- Keeps the light of two toy-robot eyes apart and holds their lenses in place.
- Datum: the back of the helmet's face wall, measured forward and back; x from the middle, z above the floor, mm.
- Lenses: slots 7 x 14 upright at x ±13.5, z 110.5, with a shoulder 1.3 wide all round. Their open backs are 8.2 forward.
- The face wall has a 45 mm opening centred at z 103.5.
- Lamp board: front face 3.5 back, screwed through at x ±21, z 97 into the visor ahead.
- Two 5 mm helmet bosses at x ±15, z 124 run back to 9.8. Tubes of the helmet's rear half, 7.6 across, meet them there.
- A 40 N poke at an eye must be carried off without bending the board.
- 100,000 a year.

A poke at a lens lands on whatever stands behind it, so this piece is both light shield and strut. A 1.2 mm plate lies against the face wall, and two oval wells with 1.6 mm walls reach 8.2 mm forward to the lenses' shoulders. Each well keeps most of its lamps' light to its own eye; a little can cross in the gap before the board.

The lower edge is held by the board's two screws, with 2.3 mm posts as spacers. The upper edge has no screws. Two sleeves, 7.6 mm across with a 5.3 mm bore, slip over the helmet's bosses and end 0.15 mm short of the tubes. With half of the 40 N going to the screws, the sleeve nearer the poked eye carries up to 20 N. That saves two screws.

Black ABS blocks stray light and moulds well in thin walls. Wells and sleeves all point along the draw, so the mould needs no slides.

CAD program (FreeCAD, mm):

```python
"""Eye mask. A plate with two light wells that hold the lenses, two spacers for the eye board, and two sleeves that lead a push on an eye into the rear half's tubes.

y runs backward from the robot's middle, so the back of the face wall lies at y = -16.8."""

import math
import FreeCAD as App
import Part
from FreeCAD import Vector

WALL = 2.2
DRAFT = 1  # shells, degrees
FINE = 0.7  # draft of bosses, ribs and bores
LEAD_IN = 0.3
CLEAR_D = 2.5
BOSS_D = 5
TUBE_D = 7.6
FACE_Y = -19
EYE_X, EYE_Z, EYE_W, EYE_H = 13.5, 110.5, 7, 14
LENS_Y = -25
MASK_T, MASK_POST, MASK_W, MASK_Z = 1.2, 2.3, 50, (93, 120)
FACE_SCREWS = [(-21, 97), (21, 97)]
HELMET_SCREWS = [(-15, 124), (15, 124), (-18, 84.5), (18, 84.5)]
HELMET_JOINT_Y = -7  # where bosses and tubes meet
MASK_SLEEVES, MASK_PLAY = HELMET_SCREWS[:2], 0.15  # round the upper bosses, and short of the tubes
FRONT = Vector(0, -1, 0)
SIDES = (-1, 1)


def tan(degrees):
    return math.tan(math.radians(degrees))


def rod(start, end, d, taper=0.0):
    """A round bar, d across at its start, that widens toward its end by the taper."""
    start = Vector(start)
    way = Vector(end) - start
    if not taper:
        return Part.makeCylinder(d / 2, way.Length, start, way)
    return Part.makeCone(d / 2, d / 2 + way.Length * tan(taper), way.Length, start, way)


def mouth(at, way, d):
    """The lead-in of a bore that opens there, that way."""
    return rod(Vector(at) - way * (LEAD_IN + 0.1), at, d - 0.2, 45)


def eye_slot(side, grow, y, depth, taper):
    """An eye's outline, grown all round, from y toward the front."""
    r1 = EYE_W / 2 + grow
    r2 = r1 - depth * tan(taper)
    half = (EYE_H - EYE_W) / 2  # from the middle to the centre of each round end
    profile = Part.makePolygon([
        Vector(-r1, -half, 0),
        Vector(r1, -half, 0),
        Vector(r2, -half, depth),
        Vector(-r2, -half, depth),
        Vector(-r1, -half, 0),
    ])
    middle = Part.Face(profile).extrude(Vector(0, 2 * half, 0))
    upper = Part.makeCone(r1, r2, depth, Vector(0, half, 0), Vector(0, 0, 1), 180)
    lower = upper.rotated(Vector(0, 0, 0), Vector(0, 0, 1), 180)
    slot = middle.fuse([upper, lower]).removeSplitter()
    slot.Placement = App.Placement(Vector(side * EYE_X, y, EYE_Z), App.Rotation(Vector(1, 0, 0), 90))
    return slot


def sleeve_tab(x, z, y):
    """The round-topped part of the plate that carries a sleeve."""
    r = (TUBE_D + 0.6) / 2
    left, right = Vector(x - r, y, z), Vector(x + r, y, z)
    down = Vector(0, 0, -TUBE_D)
    arc = Part.Arc(left, Vector(x, y, z + r), right).toShape()
    sides = Part.makePolygon([right, right + down, left + down, left])
    return Part.Face(Part.Wire([arc] + sides.Edges)).extrude(FRONT * MASK_T)


front = FACE_Y + WALL
plate = Part.makeBox(MASK_W, MASK_T, MASK_Z[1] - MASK_Z[0], Vector(-MASK_W / 2, front, MASK_Z[0]))
plate = plate.makeFillet(4, [e for e in plate.Edges if abs(e.Length - MASK_T) < 1e-6])
mask = plate.fuse([sleeve_tab(x, z, front + MASK_T) for x, z in MASK_SLEEVES]).removeSplitter()

for x, z in MASK_SLEEVES:
    mask = mask.fuse(rod((x, HELMET_JOINT_Y - MASK_PLAY, z), (x, front + MASK_T, z), TUBE_D, FINE))
    mask = mask.cut(rod((x, HELMET_JOINT_Y, z), (x, front, z), BOSS_D + 2 * MASK_PLAY, FINE))
    mask = mask.cut(mouth((x, front, z), FRONT, BOSS_D + 4 * MASK_PLAY))

for side in SIDES:
    mask = mask.fuse(eye_slot(side, 1.6, front, front - LENS_Y, DRAFT))
    mask = mask.cut(eye_slot(side, 0, front + MASK_T, 12, DRAFT))

for x, z in FACE_SCREWS:
    mask = mask.fuse(rod((x, front + MASK_T + MASK_POST, z), (x, front + MASK_T, z), BOSS_D, DRAFT))
    mask = mask.cut(rod((x, front, z), (x, front + MASK_T + MASK_POST, z), CLEAR_D))

result = mask.removeSplitter()
Part.show(result)
```
